Kitchen and laundry staff lift these shelves out of a wheeled cage to wash them. Each cage has three, so 1,800 are needed a year.

- The shelf hangs between two end bearers whose inner faces are 845 mm apart. Four hooks of 2 mm strip, 30 mm wide, are fixed to its end faces at 243.5 mm each side of the lengthwise centreline. Allow 1 mm of play between hook and bearer.
- A lengthwise stiffener, 54 mm wide, is fixed under the centreline and to the shelf's ends.
- Room: 545 mm wide and 30 mm deep. Usable area at least 0.4 m².
- Load: 600 N spread evenly; sag 5 mm at most.
- Smooth top, no sharp edges for hands or linen, hot alkaline washing.
- Light enough for one person to lift out at an angle.

Length follows from the gap: 845 less 2 mm of hook and 1 mm of play at each end gives 839. With a width of 535 mm the area is 0.45 m².

The stiffener halves the sheet's span to about 266 mm, so 304 sheet of 1.2 mm will do: 0.00134 N/mm² × 266² / 8 / 0.24 = 49 MPa, against about 210 at yield. The tray weighs about 5 kg.

All four edges fold down 25 mm. The long folds are beams along the free sides, and the end folds carry the load across to the hooks. The long edges also turn inwards by 12 mm underneath, which stiffens them and puts a smooth bend along the bottom. The lower edges of the end folds and the inner edges of the returns stay within reach of the fingers; left square, as cut, they can cut a hand that lifts the shelf. All edges of the blank are therefore rounded to at least 0.3 mm on both faces before it is folded.

The blank is laser cut, rounded along its edges and folded on a press brake with inner radii of one thickness. Round reliefs stop the bends from tearing where they meet. The corners are then welded shut, which joins the side folds to the end folds and leaves no slit for dirt.

CAD program (CadQuery, mm):

```python
"""Shelf. A tray with its top at z = 0: all edges folded down, the long ones returned. The folds meet in welded corner seams."""

import cadquery as cq

BASE_L = 900
RAIL_W = 40
LEG_Y = (BASE_L - RAIL_W) / 2
SHEET_T = 1.2
BEARER_W = 15
HOOK_T = 2
HOOK_GAP = BEARER_W + 2
SHELF_W = 535
SHELF_H = 25
SHELF_L = 2 * LEG_Y - HOOK_GAP - 2 * HOOK_T
SHELF_RETURN, SEAM_GAP, RELIEF_R = 12, 0.2, 2.2
FOLD = 2 * SHEET_T  # outer radius of a fold; the inner one is one thickness
EDGE_R = 0.3  # edges within reach of a hand, rounded on both faces of the blank
ON_PLANE = (True, True, False)

tip = SHELF_W / 2 - SHELF_RETURN
inner_w, inner_l = SHELF_W - 2 * SHEET_T, SHELF_L - 2 * SHEET_T
floor = cq.Workplane("XY", origin=(0, 0, -SHELF_H))


def sides(length):
    """Deck with the long edges folded down and returned."""
    inside = (
        floor.workplane(offset=SHEET_T)
        .box(inner_w, length, SHELF_H - 2 * SHEET_T, centered=ON_PLANE)
        .edges("|Y")
        .fillet(SHEET_T)
    )
    opening = floor.box(2 * tip, length, FOLD, centered=ON_PLANE)
    return (
        floor.box(SHELF_W, length, SHELF_H, centered=ON_PLANE)
        .edges("|Y")
        .fillet(FOLD)
        .cut(inside)
        .cut(opening)
        .faces("<X[-3] or >X[-3]")  # the inner edges of the returns
        .edges("|Y")
        .fillet(EDGE_R)
    )


def ends(length):
    """Deck with the short edges folded down."""
    inside = (
        floor.box(length, inner_l, SHELF_H - SHEET_T, centered=ON_PLANE)
        .edges("|X and >Z")
        .fillet(SHEET_T)
    )
    return (
        floor.box(length, SHELF_L, SHELF_H, centered=ON_PLANE)
        .edges("|X and >Z")
        .fillet(FOLD)
        .cut(inside)
        .edges("|X and <Z")  # the lower edges of the folds
        .fillet(EDGE_R)
    )


# only the folds reach on to the seams
above = cq.Workplane("XY", origin=(0, 0, -FOLD)).box(SHELF_W, SHELF_L, FOLD, centered=ON_PLANE)
shelf = (
    sides(inner_l - 2 * SEAM_GAP)
    .cut(above)
    .union(ends(inner_w - 2 * SEAM_GAP).cut(above))
    .union(sides(inner_l - 2 * SHEET_T))
    .union(ends(inner_w - 2 * SHEET_T))
)

# round relief where two bends meet; the weld fills it
reliefs = (
    cq.Workplane("XY", origin=(0, 0, -SHEET_T))
    .rarray(inner_w, inner_l, 2, 2)
    .sphere(RELIEF_R, combine=False)
)

result = shelf.cut(reliefs)
```
